On a multirotor drone, light plates for packs and aerials span the gap between neighbouring arms. This part joins such a plate to an arm.

- The arm is a carbon tube, 25 mm outside and 21 mm inside. The part is slid on from its end, and is fixed only when the plate has set its place along the tube.
- The plate, or a spacer under it, rests 18 mm from the tube's axis, above or below.
- Its M3 screw sits 14 mm to one side of the axis, toward the gap, and reaches 6 to 6.5 mm beyond that face.
- Worst load at that screw: 13 N, up or down, with steady vibration.
- The tube must not be crushed or scored.
- It must suit left and right arms.
- Yearly need: 600.

A ring that slides freely and then grips calls for a slit and one pinch screw. I mill it from 6061 aluminium: a 25.1 mm bore, a 1.95 mm band and 7 mm of length along the tube. The bore's edges are chamfered so that they don't score the carbon. A bore of the tube's own 25 mm would leave no play for sliding, so it is 0.1 mm wider; the screw closes the slit by 0.3 mm before the ring grips.

The lug below is slit by 1.2 mm. One half has a clearance hole and the other is tapped M3, so no nut is needed. At 0.3 N m the screw pulls about 500 N. Screw and band together press the tube with 2 x 500 / (25 x 7) = 6 MPa, which makes about 36 MPa in its 2 mm wall. The grip resists at least 0.15 x 2 x 500 x 12.5 = 1.9 N m, against 13 x 14 = 0.18 N m from the plate.

The pad's face is 18 mm from the axis. It reaches 18 mm toward the gap, for the tapped hole at 14 mm, and only 7 mm the other way, where nothing is fixed. The ring is symmetrical along the tube, so turning it round suits the opposite arm.

CAD program (FreeCAD, mm):

```python
"""Bracket ring. The tube runs along z, the pad faces +y, and the gap between the arms lies toward +x."""

import math
import FreeCAD as App
import Part
from FreeCAD import Vector

M3 = 3
M3_CLEAR = 3.4
LEAD_IN = 0.3
TUBE_D = 25
HUB_HALF = 15  # with UPPER_T, this makes the 18 mm from the tube's axis to the pad's face
UPPER_T = 3
DECK = HUB_HALF + UPPER_T
RING_D, RING_T = 29, 7
RING_BORE = TUBE_D + 0.1  # room to slide along the tube
PAD_TOP, PAD_T, PAD_HALF, PAD_HOLE_Y, PAD_HEEL = DECK, 6, 18, 14, 7
LUG_W, LUG_TO, PINCH_Z, SLIT = 10, 22, -18.2, 1.2  # the screw is tightened to 0.3 N m
RING_FILLET, RING_CORNER = 2.5, 1
PAD_HOLE_DEPTH = 7.5


def ring_profile(heel):
    """A pinch ring seen along the tube, before it is slit: band, lug, and a pad from -heel to its ear."""
    base = -RING_T / 2
    band = Part.makeCylinder(RING_D / 2, RING_T, Vector(0, 0, base))
    pad = Part.makeBox(PAD_HALF + heel, PAD_T, RING_T, Vector(-heel, PAD_TOP - PAD_T, base))
    lug = Part.makeBox(LUG_W, LUG_TO, RING_T, Vector(-LUG_W / 2, -LUG_TO, base))
    profile = band.multiFuse([pad, lug]).removeSplitter()

    def upright(shape):
        return [e for e in shape.Edges if e.BoundBox.ZLength > RING_T / 2]

    def on_band(e):
        return abs(math.hypot(e.CenterOfMass.x, e.CenterOfMass.y) - RING_D / 2) < 0.01

    profile = profile.makeFillet(RING_CORNER, [e for e in upright(profile) if not on_band(e)])
    profile = profile.makeFillet(
        RING_FILLET, [e for e in upright(profile) if on_band(e) and abs(e.CenterOfMass.y) > 1]
    )
    return profile.cut(Part.makeCylinder(RING_BORE / 2, RING_T, Vector(0, 0, base)))


heel = PAD_HEEL
ears = [1]

ring = ring_profile(heel)
bore = [
    e for e in ring.Edges
    if isinstance(e.Curve, Part.Circle) and abs(e.Curve.Radius - RING_BORE / 2) < 0.01
]
ring = ring.makeChamfer(LEAD_IN, bore)
ring = ring.cut(Part.makeBox(SLIT, LUG_TO, RING_T, Vector(-SLIT / 2, -LUG_TO, -RING_T / 2)))
for d, way in ((M3_CLEAR, 1), (M3, -1)):
    ring = ring.cut(Part.makeCylinder(d / 2, LUG_W, Vector(0, PINCH_Z, 0), Vector(way, 0, 0)))
for s in ears:
    ring = ring.cut(
        Part.makeCylinder(M3 / 2, PAD_HOLE_DEPTH, Vector(s * PAD_HOLE_Y, PAD_TOP, 0), Vector(0, -1, 0))
    )

result = ring.removeSplitter()
Part.show(result)
```
